The fixed end of a suspension spring must be held 16.25 mm inboard of a robot's 2 mm aluminium side plate. The spring ends in a closed eye of 1 mm wire, 3.8 mm inside; it pulls parallel to the plate with up to 25 N and turns by less than a degree on its seat as the wheel moves. An M2.5 stainless screw comes through a 2.9 mm hole in the plate and takes a nut, 5 mm across flats, at its inner end; it is tightened to 0.4 N m. Yearly need: 16,000, for use in dry rooms.

Hung straight on the screw, the spring would bend it with 25 x 16.25 = about 410 N mm. On an M2.5 thread root that is roughly 560 MPa, above the 450 or so at which common stainless screws yield, and the eye would fret against the thread.

A steel tube round the screw solves both. It is 17 mm long with a 2.6 mm bore, and 5.5 mm across for the first 15.5 mm, where the spring bends it to about 26 MPa. The screw's clamp of about 800 N holds its foot flat on the plate up to some 690 N mm.

The last 1.5 mm is a neck of 3.6 mm for the eye. It is longer than the 1 mm wire, so the eye is not pinched between the shoulder and the nut while the nut clamps the neck's end. A neck of 3.8 mm would be as thick as the eye is wide inside: with no play, the eye might not go on, or might bind instead of turning. The 3.6 mm, measured over the nickel, gives the eye 0.2 mm of play.

These are plain steps, turned from free-cutting bar and nickel plated. The outer edges at both ends are broken by 0.1 mm only, to keep the clamped faces wide.

The part in build123d (millimetres):

```python
"""Anchor sleeve."""

from build123d import *

M25_CLOSE = 2.6
WALL_IN = 80
SLEEVE_BREAK = 0.1
EYE_SLEEVE_D = 5.5
EYE_NECK = (3.6, 1.5)  # over the nickel; leaves the spring's eye 0.2 of play
EYE_END = 63
UP = (Align.CENTER, Align.CENTER, Align.MIN)


def sleeve(steps, bore, edge):
    """A turned tube, from z = 0 up through steps of (diameter, length), its ends broken by edge."""
    with BuildPart() as tube:
        z = 0
        for d, length in steps:
            with Locations((0, 0, z)):
                Cylinder(d / 2, length, align=UP)
            z += length
        ends = tube.edges().filter_by(GeomType.CIRCLE).group_by(Axis.Z)
        chamfer(ends[0] + ends[-1], edge)
        Hole(bore / 2)
    return tube.part


def eye_sleeve(length):
    return [(EYE_SLEEVE_D, length - EYE_NECK[1]), EYE_NECK], M25_CLOSE, SLEEVE_BREAK


ANCHOR_SLEEVE = eye_sleeve(WALL_IN - EYE_END)

result = sleeve(*ANCHOR_SLEEVE)
```
